Inside a robot, two flat plates stand above the floor pan, each on four supports. Design one support that serves all eight places.

The pan is 4 mm thick, and both it and the plates have 4.5 mm holes for M4 screws. Units up to 50 mm high stand below one plate, and leads up to 7.5 mm thick rise from their tops and must turn without a sharp bend. One plate carries a stack that is 77 mm high including the plate itself, and the stack must stay under the frame's top, 198 mm above the pan's upper face. That plate and its load weigh about 0.8 kg. Either plate must come off from above while its supports stay put. Indoors, with vibration from a compressor.

Height is the real choice. The stack allows at most 198 - 77 = 121 mm. At 112 mm it stays about 9 mm below the frame's top, and the leads have 62 mm above the tallest unit in which to turn.

The load is about 2 N a support, so strength does not set the diameter. The M4 thread does: a 10 mm rod leaves 3 mm of metal round it and gives the plate a broad shoulder.

Each end is tapped with 11 mm of thread in a 14 mm deep hole. One screw holds the pillar to the pan from below and another holds the plate from above, so the plate lifts off and the pillar stays.

6061 round bar is light and taps cleanly. The ends are faced in the lathe, so all eight come out the same length and the plates sit flat.

The model, in OpenSCAD:

```openscad
// Pillar.

$fn = 96;

PITCH = 0.7;  // M4
PILLAR_D = 10;
PILLAR_L = 112;
PILLAR_THREAD = 11;
PILLAR_DRILL = 14;
eps = 0.01;

// A tapped blind hole, with its tapping drill's depth and point, going up from the origin.
module blind_thread(d, pitch, thread, depth) {
    core = (d - pitch) / 2;
    rotate_extrude()
        polygon([
            [0, -eps], [d / 2, -eps], [d / 2, thread],
            [core, thread], [core, depth], [0, depth + 0.6 * core]
        ]);
}

module rod(d, length, edge) {
    rotate_extrude()
        polygon([
            [0, 0], [d / 2 - edge, 0], [d / 2, edge],
            [d / 2, length - edge], [d / 2 - edge, length], [0, length]
        ]);
}

difference() {
    rod(PILLAR_D, PILLAR_L, 0.3);
    blind_thread(4, PITCH, PILLAR_THREAD, PILLAR_DRILL);
    translate([0, 0, PILLAR_L])
        mirror([0, 0, 1])
            blind_thread(4, PITCH, PILLAR_THREAD, PILLAR_DRILL);
}
```
